Design the gear that sits on a small gear motor's shaft and drives a robot's wheel axle. The mating gear has 40 teeth, module 0.8, 20 degree pressure angle, and is acetal, 4 mm wide. The shafts are 26.8 mm apart.

Measured from the motor's front face, the mating gear lies between 5 and 9 mm and can float 0.4 mm either way. The motor's shaft is 3 mm in diameter and ends at 10 mm, with a flat 1 mm from its axis. The gearbox cover's inner face is at 11 mm, and screw heads beside the shaft reach to 3.1 mm.

The shaft gives 0.11 N m at most, in both directions, with constant small reversals, at up to 330 rpm. Grease is allowed. We use 40 a year.

The centres fix the tooth count: 2 x 26.8 / 0.8 - 40 = 27. What is left to choose is width, material and the hold on the shaft.

I make it 6 mm wide, flush with the shaft's end. The mating gear then has 1 mm to spare on each side, more than its 0.4 mm float, so its full face always meshes. Aluminium 7075 needs grease against acetal, with the wear still to be tested, but it is light and strong enough: 0.11 N m makes a tooth force of only 10 N at the 10.8 mm pitch radius.

Constant reversals would hammer a loose bore, so torque goes through a D. A push broach can only cut it if it passes right through, so the bore is open at both ends, with lead-ins. It has 0.03 mm of play for retaining compound. The teeth are hobbed afterwards on that bore, so that they run true to it.

The model, in FreeCAD:

```python
"""Motor pinion. z = 0 is its end towards the motor, 4 mm from the motor's front face; z points to the shaft's end."""

import math
import FreeCAD as App
import Part
from FreeCAD import Vector

MODULE = 0.8
PRESSURE_ANGLE = 20
BACKLASH = 0.05  # taken off each tooth
PINION_TEETH = 27


def polar(length, angle):
    return Vector(length * math.cos(math.radians(angle)), length * math.sin(math.radians(angle)), 0)


MOTOR_SHAFT_D = 3
MOTOR_SHAFT_FLAT = 1  # from the axis
EDGE = 0.3  # lead-in of the bore
PINION_FACE = 6
PINION_PILOT = 2  # for the broach
PINION_PLAY = 0.03  # for retaining compound


def tip_diameter(teeth):
    return MODULE * (teeth + 2)


def spline(points):
    curve = Part.BSplineCurve()
    curve.interpolate(points)
    return curve.toShape()


def gear_face(teeth):
    """Involute teeth; the first one points along x."""
    angle = math.radians(PRESSURE_ANGLE)
    pitch, tip = MODULE * teeth / 2, tip_diameter(teeth) / 2
    base, root = pitch * math.cos(angle), tip - 2.25 * MODULE
    thick = MODULE * math.pi / 2 - BACKLASH
    involute = lambda a: math.tan(a) - a
    half = lambda r: math.degrees(thick / 2 / pitch + involute(angle) - involute(math.acos(min(base / r, 1))))
    start = max(base, root)
    radii = [root] * (root < base - 0.1) + [start + (tip - start) * k / 4 for k in range(5)]
    radii[0] = root
    edges = []
    for k in range(teeth):
        turn, step = 360 * k / teeth, 360 / teeth
        edges.append(spline([polar(r, turn - half(r)) for r in radii]))
        edges.append(Part.Arc(polar(tip, turn - half(tip)), polar(tip, turn), polar(tip, turn + half(tip))).toShape())
        edges.append(spline([polar(r, turn + half(r)) for r in radii[::-1]]))
        edges.append(Part.Arc(polar(root, turn + half(root)), polar(root, turn + step / 2), polar(root, turn + step - half(root))).toShape())
    return Part.Face(Part.Wire(edges))


def bore_through(d, length, foot=0, lead_in=EDGE):
    """A bore along z with a lead-in at each end, as a solid to subtract."""
    top = foot + length
    bore = Part.makeCylinder(d / 2, length - 2 * lead_in, Vector(0, 0, foot + lead_in))
    lower = Part.makeCone(d / 2 + lead_in, d / 2, lead_in, Vector(0, 0, foot))
    upper = Part.makeCone(d / 2, d / 2 + lead_in, lead_in, Vector(0, 0, top - lead_in))
    return bore.multiFuse([lower, upper])


pinion = gear_face(PINION_TEETH).extrude(Vector(0, 0, PINION_FACE))
pinion = pinion.cut(bore_through(PINION_PILOT, PINION_FACE, lead_in=(MOTOR_SHAFT_D - PINION_PILOT) / 2 + EDGE))

# D bore, right through, for the motor's shaft of 3 with its flat
d_bore = Part.makeCylinder((MOTOR_SHAFT_D + PINION_PLAY) / 2, PINION_FACE)
d_bore = d_bore.cut(Part.makeBox(MOTOR_SHAFT_D, MOTOR_SHAFT_D, PINION_FACE, Vector(-MOTOR_SHAFT_D / 2, MOTOR_SHAFT_FLAT + PINION_PLAY / 2, 0)))
pinion = pinion.cut(d_bore)

result = pinion
Part.show(result)
```
